A curved cover of 1.5 mm aluminium sheet, 333.5 mm in inside radius, is held near its front by a single stay at 10° above the horizontal. The front edge of its main part, which spans −43° to 52° and runs on as a narrower tongue, flutters and gives when a cleaner pushes it with up to 40 N. Stiffen that edge from inside, just behind it, without any fastener showing on the painted face. Nothing else comes within 50 mm of the sheet there. Each model has two such covers, which makes four of these parts a year.

Thicker sheet would add weight over the whole cover, so I put the depth only where the edge needs it: a flat arc standing on its edge, bonded to the inside. It is laser-cut from 3 mm 6061-T6 and painted. Cutting gives the curve directly, with no bending.

The arc is 19.9 mm deep and spans −42° to 51°, so it stays 1° inside each of the sheet's ends. Its outer radius is 333.4 mm, which leaves 0.1 mm for the adhesive. Its second moment is 3 × 19.9³ / 12 = 1,970 mm⁴, against 14 mm⁴ for a 50 mm strip of the sheet.

The longest reach from the stay is to the lower end, 283 mm in a straight line. There 40 N gives 11,300 N mm over 198 mm³, or 57 MPa, far below the alloy's yield.

At the top the arc runs on to 51°, which leaves only 6 mm of the edge as bare sheet. If it stopped at 42° there too, 58 mm would be bare. Taken as a 50 mm strip, that corner would give by 40 × 58³ / (3 × 70,000 × 14) = 2.7 mm under the cleaner's push. The arc is therefore longer above the horizontal than below; being flat, it can be turned over for the other cover.

The part in FreeCAD (millimetres):

```python
"""Cover rib."""

import FreeCAD as App
import Part
from FreeCAD import Vector

SEAT_GAP = 0.1
COVER_R, COVER_T = 335, 1.5
COVER_RIB_T = 3
COVER_RIB_DEPTH = 20
COVER_RIB_FROM, COVER_RIB_TO = -42, 51      # angles of the lower and upper end, each 1 inside the sheet's
COVER_IN_R = COVER_R - COVER_T


def ring(r0, r1, z0, z1, start, end):
    """A ring about Z from one angle to another."""
    outer = Part.makeCylinder(r1, z1 - z0, Vector(0, 0, z0), Vector(0, 0, 1), end - start)
    inner = Part.makeCylinder(r0, z1 - z0, Vector(0, 0, z0), Vector(0, 0, 1), end - start)
    sector = outer.cut(inner)
    sector.rotate(Vector(0, 0, 0), Vector(0, 0, 1), start)
    return sector


rib = ring(COVER_IN_R - COVER_RIB_DEPTH, COVER_IN_R - SEAT_GAP, 0, COVER_RIB_T, COVER_RIB_FROM, COVER_RIB_TO)

result = rib
Part.show(result)
```
